A hollow-shaft gearbox on top of a column drives two chain sprockets, one on each side. This part joins them.

Requirements, measured from the gearbox's middle:
- The gearbox sleeve is 120 long, bore 35, with a keyway for a 10 x 8 key.
- A sprocket stands against each end of the sleeve. Its bore is 35, 54 mm long, with the same keyway. Its chain runs 90 mm from the middle.
- Each sprocket is 62 mm long, with a recess 8 mm deep in its outer face. A washer lies on the recess's floor, where the bore ends, with a countersunk M10 screw in its centre. It must clamp the sprocket against the sleeve.
- Torque 380 N m and 6.5 kN of chain pull in all, normally shared. If one chain breaks, all of it may come on one side.
- 1.8 rpm, reversing. Sixty a year.

The sprockets must be pulled against the sleeve, so the washers may not touch the shaft first. Sleeve and bores add up to 228 mm; I make the shaft 227, which leaves 0.5 mm at each end.

The worst case is one chain carrying everything. 6.5 kN acts 30 mm beyond the sleeve's end, which gives 195 N m and 46 MPa of bending in a 35 mm shaft. 380 N m adds 45 MPa of torsion. C45 bar, turned, is enough.

One keyway, 100 long, serves the gearbox, and two of 36 serve the sprockets, all in line so that they are milled in one setting. Between them 20 mm of shaft stays whole, from 50 to 70 mm out, and the sleeve's end, where bending peaks, falls in that length. Each end has an M10 thread 20 deep. The shaft is 0.04 mm under size to slide in.

CAD program (build123d, mm):

```python
"""Lift shaft."""

import math
from build123d import *

X, Y, Z = Vector(1, 0, 0), Vector(0, 1, 0), Vector(0, 0, 1)
SIDES = (-1, 1)
PITCH = {4: 0.7, 5: 0.8, 6: 1, 8: 1.25, 10: 1.5, 12: 1.75, 14: 2, 16: 2}
KEYS = {6: (6, 3.5, 2.8), 10: (8, 5, 3.3), 12: (8, 5, 3.3)}  # DIN 6885 by width: height, depth in the shaft, depth in the hub
sliding = 0.04
shaft_d = 35
hub_key = (10, 36)
gear_key = (10, 100)
sleeve_length = 120
sprocket_length = 62
recess_depth = 8
lift_key_y = 88
lift_shaft_length = sleeve_length + 2 * (sprocket_length - recess_depth) - 1


def outline(corners, plane=Plane.XY):
    """A polygon; a third number at a corner chamfers it."""
    points = []
    for before, corner, after in zip([corners[-1], *corners], corners, [*corners[1:], corners[0]]):
        here = Vector(corner[:2])
        points += [here + (Vector(p[:2]) - here).normalized() * corner[2] for p in (before, after)] if len(corner) > 2 else [here]
    with BuildSketch(plane) as sketch:
        Polygon(*points, align=None)
    return sketch.sketch


def half_section(corners):
    """Corners (radius, z) of a turned piece."""
    return outline(corners, Plane.XZ)


def face_at(origin, normal, x_dir=None):
    return Plane(origin, x_dir=x_dir or (Y if abs(Vector(normal).X) > 0.5 else X), z_dir=normal)


def drill(plane, spots, diameter, depth):
    """Plain holes, and through threads at their major diameter."""
    with Locations(plane), Locations(*spots):
        Cylinder(diameter / 2, depth, align=(Align.CENTER, Align.CENTER, Align.MAX), mode=Mode.SUBTRACT)


def tap_blind(plane, spots, size, depth):
    core, floor = (size - PITCH[size]) / 2, depth + 3 * PITCH[size]
    drill(plane, spots, size, depth)
    drill(plane, spots, 2 * core, floor)
    with Locations(plane.offset(-floor)), Locations(*spots):
        Cone(0, core, core / math.tan(math.radians(59)), align=(Align.CENTER, Align.CENTER, Align.MAX), mode=Mode.SUBTRACT)


def shaft_keyway(diameter, key, z):
    with BuildSketch(Plane((diameter / 2 - KEYS[key[0]][1], 0, z), x_dir=Z, z_dir=X)) as seat:
        SlotOverall(key[1], key[0])
    extrude(seat.sketch, amount=diameter, mode=Mode.SUBTRACT)


r, half = (shaft_d - sliding) / 2, lift_shaft_length / 2
with BuildPart() as shaft:
    revolve(half_section([(0, -half), (r, -half, 1), (r, half, 1), (0, half)]), Axis.Z)
    shaft_keyway(shaft_d, gear_key, 0)
    for s in SIDES:
        shaft_keyway(shaft_d, hub_key, s * lift_key_y)
        tap_blind(face_at(Z * s * half, Z * s), [(0, 0)], 10, 20)

result = shaft.part
```
